We need the fixed inboard part of a folding drone arm. Measure x from its inboard end.

- Two clamps for a 30 mm round, each 10 mm wide, grip it at x = 6 and x = 53.
- A hinge socket, bored 30.1 mm, covers it from x = 170 to a shoulder at x = 212.
- M3 locating screws enter one wall from below at x = 6, and from the left, looking outboard, at x = 174.5.
- Inside lie two 4.2 mm leads, a 2.5 mm lead and a 6 mm hose, in loose turns that need a 24 mm bore.

The rotor lifts with up to 117 N at x = 570. Pesticide mist reaches the outside. Weight counts, since the craft must fly with it. We build 1,600 a year.

The neighbours settle the outside and the length, 30 and 212 mm, so the wall and the material are my choice. The worst section is at the outer clamp's edge, x = 58: 117 x 512 = 60 N m. With a 1.5 mm wall the section modulus is 912 mm³ and the stress 66 MPa, about a quarter of what 6061-T6 yields at. The bore is then 27 mm, 3 mm more than the leads and hose need.

The tube weighs 77 g. Carbon would save about 30 g, but aluminium is sawn from stock and drilled in a jig, and a clamp can pinch it without crushing fibres. Once drilled, the tube is anodised against the mist, since sprays that hold copper pit bare aluminium.

Both locating holes are 3.1 mm, through one wall only. The lower one lies at the inboard clamp, where almost no bending is left. The other is on the flank, near the neutral line for lift, so neither weakens the tube where it works hardest.

The model, in FreeCAD:

```python
"""Inner tube."""

import FreeCAD as App
import Part
from FreeCAD import Vector

FOLD_R = 352
CLAMP_R = (86, 133)
TUBE_D, TUBE_WALL = 30, 1.5
INNER_TUBE_R = 80
KEY_HOLE = 3.1  # takes the tip of a locating screw
INNER_END = -102
INNER_SEAT = -60
COLLAR_L = 9
INNER_TUBE_L = FOLD_R + INNER_SEAT - INNER_TUBE_R


def tube(d, wall, length):
    outer = Part.makeCylinder(d / 2, length, Vector(0, 0, 0), Vector(1, 0, 0))
    inner = Part.makeCylinder(d / 2 - wall, length, Vector(0, 0, 0), Vector(1, 0, 0))
    return outer.cut(inner)


INNER_KEY_X = INNER_END + COLLAR_L / 2

arm = tube(TUBE_D, TUBE_WALL, INNER_TUBE_L)
for x, direction in (
    (CLAMP_R[0] - INNER_TUBE_R, Vector(0, 0, -1)),
    (FOLD_R + INNER_KEY_X - INNER_TUBE_R, Vector(0, 1, 0)),
):
    arm = arm.cut(Part.makeCylinder(KEY_HOLE / 2, TUBE_D, Vector(x, 0, 0), direction))

result = arm
Part.show(result)
```
